This is the upright on which a film roll stands and turns in a wrapping robot. The roll weighs 17 kg; its core is 76 mm inside and 500 mm long.

Taking the top of the steel base plate as zero:
- the plate is 6 mm thick and has a 9 mm hole, countersunk from below; nothing may project under it
- a plastic seat with a 25.3 mm bore turns on the spindle from 4 to 66 mm and carries the roll's weight
- a plastic cone with a 16.2 mm bore, 45 mm long, centres the core; its underside belongs at 294 mm, and it must turn freely

Operators lift new rolls on by hand and knock the spindle: allow 100 N sideways, 260 mm up. 300 a year.

Rolls are lifted over this spindle all day, so it should be no taller than the cone needs. It ends at 339.5 mm, well inside the 500 mm core.

I turn it from bright C45 bar, zinced. The lower part stays 25 mm, a running fit for the seat. At 294 mm it steps down to 15.9 mm, and the cone sits on that shoulder. The journal is 45.5 mm long for a 45 mm cone, so a washer screwed to the end holds the cone without pinching it.

Both ends are tapped M8, 18 mm deep. The lower thread takes a countersunk screw through the plate, so nothing shows below.

A knock of 100 N at 260 mm is 26 N m at the foot, 17 MPa in the bar. The screwed joint matters more: with about 15 kN of preload on a face of 12 mm radius it starts to open at 15,000 × 0.012 / 4 = 45 N m.

The model, in CadQuery:

```python
"""Roll spindle. z = 0 is the underside of the base plate, 6 mm below the brief's zero."""

import math
import cadquery as cq

BASE_T = 6


def tapped(size, depth):
    """Blind thread down from the origin, plain at the major diameter, with the core hole drilled four pitches deeper."""
    core = size - PITCH[size]
    core_depth = depth + 4 * PITCH[size]
    tip = core / 2 / math.tan(math.radians(59))
    return turned(
        (0, 0), (size, 0), (size, -depth), (core, -depth), (core, -core_depth), (0, -core_depth - tip)
    )


def turned(*points):
    """Revolves the half section through the points (diameter, z) about z."""
    return (
        cq.Workplane("XZ")
        .polyline([(d / 2, z) for d, z in points])
        .close()
        .revolve(360, (0, 0, 0), (0, 1, 0))
    )


PITCH = {3: 0.5, 4: 0.7, 5: 0.8, 6: 1, 8: 1.25, 10: 1.5, 12: 1.75}
CONE_Z, CONE_L = 300, 45
SPINDLE_END = CONE_Z + CONE_L + 0.5

top = SPINDLE_END
thread = tapped(8, 18)
spindle = (
    turned((0, BASE_T), (24, BASE_T), (25, BASE_T + 0.5), (25, CONE_Z), (15.9, CONE_Z), (15.9, top - 1), (13.9, top), (0, top))
    .cut(thread.rotate((0, 0, 0), (1, 0, 0), 180).translate((0, 0, BASE_T)))
    .cut(thread.translate((0, 0, top)))
)

result = spindle
```
